We need the outer cover for the base and skirt of a 600 mm child's robot, 1,000 a year. Heights are from the floor; x and y from the spine, front negative.

- Foot: stands at 20 on a rim 303 wide, reaching from y −127 to 162.
- Top: joins a waist band about 134 wide. The visible joint is a V, 225 high in the middle and 250 at the sides.
- Chassis: top face at 20, holes for M3 at (±113, −38) and (±110, 86). The cover comes off upward, over posts within 45 of the spine.
- Front: a sensor strip 24 high along the foot, 288 long round the curve; a half-round window 35 × 17.5 at height 138.
- Sides: 50 mm round lights, centred at y 19, height 55.
- Back: a removable hatch, 136 wide at height 168 and 112 at 222.

The posts carry the torso; the cover takes only knocks and pushes. Indoor use, white, no painting.

The cover is large and visible but carries no weight, so it is one injection moulding in white ABS with a 3 mm wall. Making base and skirt together saves a joint and a second large mould. The form narrows all the way up, so the core draws out through the foot; the window, lights and hatch opening need slides from the sides.

At the waist and round the hatch the outer 1.6 mm is cut back. The remaining 1.4 mm forms a 4 mm lap under the neighbour, which hides the joint and lines it up.

Four bosses for the chassis screws end at height 80, and 60 mm spacers bridge the rest. Bosses down to the chassis would grow another 1.5 mm in diameter at 0.7° of draft and mark the outside. Two lugs inside the back take the hatch's screws. The strip's opening runs out through the foot. The light openings flare outward, so their slides draw freely.

CAD program (CadQuery, mm):

```python
"""Base cover. Base and skirt are one moulding."""

import math
import cadquery as cq

BASE_SHOULDER, BASE_BEVEL, BASE_LEDGE, APRON_FOOT = (85, 141, -121.3, 158, 2.8, 25), (88, 138, -118.6, 155, 2.8, 25.5), (155, 100, -110, 110, 2.05, 63), (160, 93, -95.5, 103, 2, 63)
LOWER = ((14, 152.4, -124, 161.8, 2.7, 0), (42, 150.6, -122.5, 160, 2.7, 2), BASE_SHOULDER, BASE_SHOULDER, BASE_BEVEL, BASE_BEVEL, (120, 121, -114.8, 134.5, 2.4, 43), BASE_LEDGE, BASE_LEDGE, APRON_FOOT, APRON_FOOT,
         (194, 87, -85, 88, 2.05, 42), (226, 77, -69, 69, 2.2, 17), (249, 67, -60, 56, 2.3, 5), (276, 64, -58, 51, 2.4, 0))
BASE_WALL = 3
DRAFT, PIN_DRAFT = 0.7, 0.55  # degrees: on bosses, ribs and edges, and in bores
SLOPE = math.tan(math.radians(DRAFT))
SEAM, GLUE = 0.3, 0.2  # gaps: round the hatch, and at laps and bonded parts
LAP = 4
LAP_WALL = 1.4
FAR = 400
TAP_PILOT = 2.3
FINE_PILOT = 1.8
BOSS_D = 6
LUG_SIZE = (9, 5)
WAIST_EDGE = ((0, 225), (18, 228), (36, 236), (52, 245), (66, 250), (90, 252))
WINDOW_Z, WINDOW_SIZE, WINDOW_SENSOR = 138, (35, 17.5), (0, -71, 130)  # the sensor's place
HATCH, HATCH_CORNER, HATCH_SCREWS, HATCH_SEAT_Y = ((68, 168), (56, 222)), 12, ((-46, 200), (46, 200)), 54  # half width and height of its foot and top
SIDE_LIGHT_AT = (147.2, 18.7, 55)
SIDE_LIGHT_LEAN = 11
SIDE_LIGHT_D = 50
SIDE_LIGHT_FLARE = 16
COVER_SCREWS, COVER_SPACER = tuple((s * x, y) for x, y in ((113, -38), (110, 86)) for s in (-1, 1)), 60
RIM_Z, RIM_PLAN = (10, 20), (151.5, -127, 162, 2.7)
STRIP_HIGH = 24
STRIP_END_R = 15
STRIP_Y = -122.8
STRIP_RUN = (12, (260, 11), 4, (100, 35), 17)  # from the middle: straights, and bends as radius and angle


def even(rows, count):
    """Rows at even steps, on curves that pass through the given ones and never overshoot them."""
    steps = [math.hypot(b[0] - a[0], max(abs(v - u) for u, v in zip(a[1:4], b[1:4]))) for a, b in zip(rows, rows[1:])]
    rates = [[(v - u) / h for u, v in zip(a, b)] for a, b, h in zip(rows, rows[1:], steps)]
    slopes = [rates[0], *([2 * p * q / (p + q) if p * q > 0 else 0 for p, q in zip(a, b)] for a, b in zip(rates, rates[1:])), rates[-1]]
    for i in range(count):
        s, k = i * sum(steps) / (count - 1), 0
        while k < len(steps) - 1 and s > steps[k]:
            s, k = s - steps[k], k + 1
        t, h = s / steps[k], steps[k]
        yield [(1 + 2 * t) * (1 - t) ** 2 * a + t * (1 - t) ** 2 * h * p + t * t * (3 - 2 * t) * b + t * t * (t - 1) * h * q for a, b, p, q in zip(rows[k], rows[k + 1], slopes[k], slopes[k + 1])]


RING = 24


def ring(z, half, front, back, full, dip):
    """Points round one row, from the middle of the back."""
    mid = (front + back) / 2
    for k in range(RING):
        s, c = math.sin(2 * math.pi * k / RING), math.cos(2 * math.pi * k / RING)
        r = (abs(s) ** full + abs(c) ** full) ** (-1 / full)
        yield cq.Vector(-half * r * s, mid + (back - mid) * r * c, z - dip * max(-c, 0) ** 1.6)


def hoop(points):
    return cq.Wire.assembleEdges([cq.Edge.makeSpline(points, periodic=True, parameters=list(range(RING + 1)))])


def skin(rows, depth=0):
    """The solid through the rows, smooth between its creases, or the one that lies an even depth under it."""
    ends = [0, *[k for k in range(1, len(rows)) if rows[k] == rows[k - 1]], len(rows)]
    grids = [[list(ring(*row)) for row in even(rows[a:b], 2 * (b - a) + 2 if b - a > 2 else 2)] for a, b in zip(ends, ends[1:])]

    def normal(grid, i, k):
        along = grid[i][(k + 1) % RING] - grid[i][k - 1]
        return along.cross(grid[min(i + 1, len(grid) - 1)][k] - grid[max(i - 1, 0)][k]).normalized()

    normals = [[[normal(grid, i, k) for k in range(RING)] for i in range(len(grid))] for grid in grids]
    for below, above in zip(normals, normals[1:]):
        below[-1] = above[0] = [(a + b) * (1 / (1 + a.dot(b))) for a, b in zip(below[-1], above[0])]
    runs = [[[p - n * depth for p, n in zip(*row)] for row in zip(*run)] for run in zip(grids, normals)]
    for i, z in ((0, rows[0][0] + depth), (-1, rows[-1][0] - depth)):
        runs[i][i] = [cq.Vector(p.x, p.y, z) for p in runs[i][i]]
    hoops = [[hoop(points) for points in run] for run in runs]
    sides = [cq.Solid.makeLoft(run).Faces()[0] for run in hoops]  # the first face is the one round the side
    foot, top = cq.Face.makeFromWires(hoops[0][0]), cq.Face.makeFromWires(hoops[-1][-1])
    return cq.Solid.makeSolid(cq.Shell.makeShell([foot, *sides, top]))


def cone(d, long, at, way=(0, 0, 1), angle=DRAFT):
    """A rod of diameter d at its start, which widens toward its end, or narrows if the angle is negative."""
    return cq.Solid.makeCone(d / 2, d / 2 + long * math.tan(math.radians(angle)), long, cq.Vector(at), cq.Vector(way))


def lug(x, z, wide, deep):
    """A hatch screw's lug, which widens upward."""
    def outline(wider):
        return cq.Sketch().rect(wide + 2 * wider, deep + 2 * wider).vertices().fillet(0.6 + wider)

    return (
        cq.Workplane("XY", origin=(x, HATCH_SEAT_Y - deep / 2, z - 4))
        .placeSketch(outline(-6 * SLOPE), outline(58 * SLOPE).moved(cq.Location((0, 0, 64))))
        .loft(ruled=True)
    )


def pilot(at, room, d=TAP_PILOT):
    """A boss's hole, cored down to the wall, or 10 diameters deep."""
    x, y, z = at
    line = cq.Edge.makeLine(cq.Vector(x, y, z), cq.Vector(x, y, z + FAR))
    reach = max(v.Z for v in line.intersect(room).Vertices()) - z
    return cone(d + 0.1, min(round(reach - 1), 10 * d), at, angle=-PIN_DRAFT)


def waist_zone(rise, top=290):
    """All above the skirt's V-shaped top edge."""
    edge = [(-x, z + rise) for x, z in WAIST_EDGE[:0:-1]] + [(x, z + rise) for x, z in WAIST_EDGE]
    return (
        cq.Workplane("XZ")
        .spline(edge)
        .lineTo(edge[-1][0], top)
        .lineTo(edge[0][0], top)
        .close()
        .extrude(150, both=True)
    )


def hatch_outline(grow):
    (foot_half, foot), (top_half, top) = HATCH
    lean = (foot_half - top_half) / (top - foot)
    low, high = [(foot_half - lean * (z - foot) + grow * math.hypot(1, lean), z) for z in (foot - grow, top + grow)]
    corners = [low, high, (-high[0], high[1]), (-low[0], low[1]), low]
    return cq.Sketch().polygon(corners).vertices().fillet(HATCH_CORNER + grow)


def hatch_zone(grow):
    return (
        cq.Workplane("XZ", origin=(0, 30, 0))
        .placeSketch(hatch_outline(grow - 40 * SLOPE), hatch_outline(grow + 150 * SLOPE).moved(cq.Location((0, 0, -190))))
        .loft(ruled=True)
    )


def strip_band(inner, outer, grow=0):
    """A band along the strip's run, from inner to outer of its outside face, with rounded upper corners."""
    high = STRIP_HIGH + 2 * grow
    middle = (inner - outer) / 2
    at = cq.Location((0, STRIP_Y, RIM_Z[1] - grow))
    pieces = []
    for i, step in enumerate(STRIP_RUN):
        section = cq.Workplane("YZ").center(middle, high / 2).rect(inner + outer, high)
        if isinstance(step, tuple):
            radius, angle = step
            piece = section.revolve(angle, (radius - middle, 0, 0), (radius - middle, 1, 0))
            move = cq.Location((0, radius, 0)) * cq.Location((0, 0, 0), (0, 0, 1), angle) * cq.Location((0, -radius, 0))
        else:
            long = step + grow * (i == len(STRIP_RUN) - 1)
            piece = section.extrude(long)
            move = cq.Location((long, 0, 0))
        pieces.append(piece.val().moved(at))
        at = at * move
    band = cq.Workplane(obj=pieces[0])
    for piece in pieces[1:]:
        band = band.union(piece)
    corner = (at * cq.Location((0, middle, high))).toTuple()[0]
    return band.edges(cq.selectors.NearestToPointSelector(corner)).fillet(STRIP_END_R + grow).mirror("YZ", union=True)


deep, wide = LUG_SIZE
room = skin(LOWER, BASE_WALL)
lap = skin(LOWER, LAP_WALL + GLUE)
seats = [(x, y, RIM_Z[1] + COVER_SPACER) for x, y in COVER_SCREWS]

core = cq.Workplane(obj=room)
for x, z in HATCH_SCREWS:
    core = core.cut(lug(x, z, wide, deep))
for seat in seats:
    core = core.cut(cone(BOSS_D, 50, seat))

window = (
    cq.Workplane("XZ", origin=(0, WINDOW_SENSOR[1], WINDOW_Z))
    .moveTo(-WINDOW_SIZE[0] / 2, 0)
    .threePointArc((0, -WINDOW_SIZE[1]), (WINDOW_SIZE[0] / 2, 0))
    .close()
    .extrude(100)
    .edges("|Y")
    .fillet(2.5)
)

body = (
    cq.Workplane(obj=skin(LOWER))
    .intersect(cq.Workplane("XY", origin=(0, 0, RIM_Z[1])).box(2 * FAR, 2 * FAR, 270 - RIM_Z[1], centered=(True, True, False)))
    # a pad for the mould's gate
    .union(cq.Workplane("XY", origin=(0, RIM_PLAN[2] - 1, RIM_Z[1])).box(8, 2, BASE_WALL, centered=(True, True, False)))
    .cut(core)
    .cut(waist_zone(LAP))
    .cut(hatch_zone(-LAP).cut(skin(LOWER, BASE_WALL + GLUE)))
    .cut(waist_zone(0).cut(lap))
    .cut(hatch_zone(SEAM).cut(lap))
    .cut(strip_band(9, 4, GLUE))
    .cut(window)
)

lean = math.radians(SIDE_LIGHT_LEAN)
for s in (1, -1):
    way = cq.Vector(s * math.cos(lean), 0, math.sin(lean))
    at = cq.Vector(s * SIDE_LIGHT_AT[0], *SIDE_LIGHT_AT[1:])
    body = body.cut(cone(SIDE_LIGHT_D - 2, 10, at - way * 5, way, SIDE_LIGHT_FLARE))

for seat in seats:
    body = body.cut(pilot(seat, room))

bores = (
    cq.Workplane("XZ", origin=(0, HATCH_SEAT_Y + 1, 0))
    .pushPoints(HATCH_SCREWS)
    .circle(FINE_PILOT / 2)
    .extrude(deep + 2)
)

result = body.cut(bores)
```
